To tension a 15 mm toothed belt, an idler must be pushed down against its lower run with about 24 N and then clamped anywhere from 17 to 27 mm above the base plate. Measured to the rear from the belt's middle plane, the idler's axle ends at 11.5 mm in a 10 mm collar tapped M5; cables up to 6 mm high lie on the base from 5 to 20 mm, and two M4 screws come up through the base at 31.5 and 40.5 mm, in line with the axle. A pulley turns above those screws, no lower than 20 mm over the base there. Make 20 a year, to be adjusted with a spanner.

An upright with a slot gives the adjustment in one piece. Its front face stands 11.5 mm behind the belt's middle, against the axle's collar, and an M5 bolt from the rear clamps the axle through a 5.5 mm slot with 10 mm of travel.

The upright is 14 mm thick, 12 mm wide and reaches 34 mm above the base, leaving 4.25 mm of metal over the slot. Its underside is raised 7 mm to bridge the cables, and the foot touches down 21.5 mm behind the belt, just past them.

The foot is only 8 mm high, so it passes under the pulley, and it is tapped M4 right through for both screws. Rounded inner corners ease the two bends in the load path.

The profile is milled from 6061 with the post on its side. The slot is then cut from the idler's face.

The model, in build123d:

```python
"""Idler post. Reaches over the leads; the idler is pushed down its slot and clamped there. Its X runs to the rear from its front face, 11.5 mm behind the belt's middle, its Y up from the base's top. IDLER_SLOT counts from the base's underside, BASE_T lower."""

import math
from build123d import *

CLEAR = {3: 3.4, 4: 4.5, 5: 5.5, 6: 6.6}
DRILL_POINT = 140
BASE_T = 10
IDLER_SLOT = (27, 37)
IDLER_POST_W = 12
IDLER_POST_T = 14
IDLER_FOOT_H, IDLER_FEET = 8, (20, 29)
IDLER_POST_PROFILE = [(0, 34, 0), (0, 7, 0), (10, 7, 4.5), (10, 0, 0), (34, 0, 0), (34, IDLER_FOOT_H, 0), (IDLER_POST_T, IDLER_FOOT_H, 3.5), (IDLER_POST_T, 34, 0)]
HANGING = (Align.CENTER, Align.CENTER, Align.MAX)


def facing(point, normal):
    """A place on a face, with Z pointing out of the metal."""
    return Plane(origin=point, z_dir=normal).location


def drill(points, normal, d, depth, pointed=False):
    """Holes in the part being built; a blind one ends in the drill's point."""
    with Locations(*[facing(p, normal) for p in points]):
        Cylinder(d / 2, depth, align=HANGING, mode=Mode.SUBTRACT)
        if pointed:
            with Locations((0, 0, -depth)):
                Cone(0, d / 2, d / 2 / math.tan(math.radians(DRILL_POINT / 2)), align=HANGING, mode=Mode.SUBTRACT)


def rounded_polygon(points):
    """A sketch through (x, y, corner radius)."""
    with BuildSketch(mode=Mode.PRIVATE) as outline:
        Polygon(*[(x, y) for x, y, _ in points], align=None)
        for x, y, radius in points:
            if radius:
                fillet(outline.vertices().sort_by_distance((x, y, 0))[0], radius)
    return outline.sketch


FRONT = (0, -1, 0)

outline = rounded_polygon(IDLER_POST_PROFILE)
with BuildPart() as post:
    extrude(outline, IDLER_POST_W / 2, both=True)
    with BuildSketch(Plane.YZ):
        with Locations((sum(IDLER_SLOT) / 2 - BASE_T, 0)):
            SlotCenterToCenter(IDLER_SLOT[1] - IDLER_SLOT[0], CLEAR[5])
    extrude(amount=IDLER_POST_T, mode=Mode.SUBTRACT)
    drill([(x, 0, 0) for x in IDLER_FEET], FRONT, 4, IDLER_FOOT_H)

result = post.part
```
